A removable guard for the first stretch of a roller deck's chain drive. Sizes: x from the centre line, y from the front, z from the floor.

- It rests on a side plate's edge at z = 510, x = 513 to 525, with eight M6 threads at x = 519, from y = 112, pitch 208.4. One more thread is at x = 489, y = 25.
- It fits between an end plate at y = 8 and the next guard at y = 1,675.
- Chain pins reach in to x = 460, at heights up to z = 457.
- Rollers 133 in diameter pass through it at z = 413.5 and y = 260, 815.6 and 1,371.3.
- Below, a fixed wall ends at z = 362; its outer face is at x = 448. At each roller it rises to z = 400 over a width of 170, with a round cut-out of 140 about the roller.
- A light sensor looks across at y = 110, z = 490.
- It must lift straight off; hands hold its outer edge.
- Two a year.

One sheet with one bend covers the chains from above and from the deck side: 3 mm S235, laser-cut and folded. The top leaf is 67 mm wide and takes all nine screws in 6.6 mm holes.

The skirt is the tight part. Hung straight down from x = 458, its outer face would be at 461, in the chain pins. Leaning it 3° toward the deck brings that face to 458 at pin height, 2 mm clear. Its lower edge at z = 355 overlaps the fixed wall by 7 mm and still passes outside it.

Each roller has a notch 140 mm wide, 3.5 mm clear all round and open at the bottom, so the guard lifts off with the rollers in place. Below z = 400 the raised parts of the fixed wall shut the notch again; they reach 15 mm past it on each side. A 12 mm window lets the sensor see out. The length leaves 1 mm to the next guard. On the outer side both the top and the lower edge are broken by 0.5 mm: fingers close on the lower one as the guard comes off, and a break on top alone would leave it sharp.

CAD program (CadQuery, mm):

```python
"""Near guard. x and z are as in the brief; y = 0 is the guard's near end, 8 behind the front."""

import math
import cadquery as cq

WIDTH, LENGTH = 1050, 9250
SIDE_T, SIDE_Z, SIDE_H = 12, 210, 300
INSIDE, SIDE_TOP = WIDTH / 2 - SIDE_T, SIDE_Z + SIDE_H
END_T = 8
FAR_T = 12
FAR_Y = LENGTH - FAR_T
SIDE_L = FAR_Y - END_T
EDGE_X = INSIDE + SIDE_T / 2
LINK = 15.875
ROLLERS = 17
ROLLER_D = 133
ROLLER_TOP = 480
FIRST_ROLLER = 260
SPAN_LINKS = 35
ROLLER_PITCH, ROLLER_Z = SPAN_LINKS * LINK, ROLLER_TOP - ROLLER_D / 2
ROLLER_YS = [FIRST_ROLLER + k * ROLLER_PITCH for k in range(ROLLERS)]
GUARD_T, GUARD_IN, GUARD_LEAN, GUARD_Z, NOTCH_D, GUARD_GAP = 3, 458, 3, 355, 140, 1
GUARD_ROLLERS, GUARD_SCREWS = 3, 8
GUARD_L = GUARD_ROLLERS * ROLLER_PITCH
GUARD_YS = [END_T + k * GUARD_L for k in range(ROLLERS // GUARD_ROLLERS + 1)]
GUARD_PITCH = GUARD_L / GUARD_SCREWS
GUARD_SCREW_YS = [END_T + (k + 0.5) * GUARD_PITCH for k in range(round(SIDE_L / GUARD_PITCH))]
CORNER_SCREW = (489, 25)
EYE_YS = (110, 8880)
BEAM_HEIGHT = 490
EYE_WINDOW = 12
CLEAR = {3: 3.4, 4: 4.5, 5: 5.5, 6: 6.6, 8: 9, 10: 11, 12: 13.5, 16: 17.5}
EDGE_BREAK = 0.5  # on the outer side, top and lower edge, where hands hold it
FAR = (0, 1, 0)

start = GUARD_YS[0]
end = GUARD_YS[1] - GUARD_GAP
length = end - start
screws = [CORNER_SCREW]
windows = EYE_YS[:1]

top = SIDE_TOP + GUARD_T
lean = math.radians(GUARD_LEAN)
sin, cos = math.sin(lean), math.cos(lean)
hem = GUARD_IN - (top - GUARD_Z) * math.tan(lean)
bend_in = GUARD_IN + GUARD_T * cos / (1 + sin)
skirt = cq.Plane(origin=(GUARD_IN, 0, top), xDir=FAR, normal=(cos, 0, -sin))


def down(z):
    """The place of height z along the leaning skirt."""
    return (z - top) / cos


# The folded sheet: inner radius GUARD_T, outer radius twice that
cover = (
    cq.Workplane("XZ")
    .polyline([
        (WIDTH / 2, top),
        (GUARD_IN, top),
        (hem, GUARD_Z),
        (hem + GUARD_T * cos, GUARD_Z - GUARD_T * sin),
        (bend_in, SIDE_TOP),
        (WIDTH / 2, SIDE_TOP),
    ])
    .close()
    .extrude(-length)
)
cover = cover.edges(cq.selectors.NearestToPointSelector((bend_in, length / 2, SIDE_TOP))).fillet(GUARD_T)
cover = cover.edges(cq.selectors.NearestToPointSelector((GUARD_IN, length / 2, top))).fillet(2 * GUARD_T)
cover = cover.faces(">X").edges("|Y").chamfer(EDGE_BREAK)

# Roller notches, round at the top and open at the hem
notches = (
    cq.Workplane(skirt)
    .pushPoints([(y - start, down(ROLLER_Z) - NOTCH_D / 2) for y in ROLLER_YS if start < y < end])
    .slot2D(2 * NOTCH_D, NOTCH_D, 90)
    .extrude(2 * GUARD_T, both=True)
)
eyes = (
    cq.Workplane(skirt)
    .pushPoints([(y - start, down(BEAM_HEIGHT)) for y in windows])
    .circle(EYE_WINDOW / 2)
    .extrude(2 * GUARD_T, both=True)
)
screw_holes = (
    cq.Workplane("XY", origin=(0, 0, top))
    .pushPoints([(x, y - start) for x, y in [*[(EDGE_X, y) for y in GUARD_SCREW_YS], *screws] if start < y < end])
    .circle(CLEAR[6] / 2)
    .extrude(2 * GUARD_T, both=True)
)

result = cover.cut(notches).cut(eyes).cut(screw_holes)
```
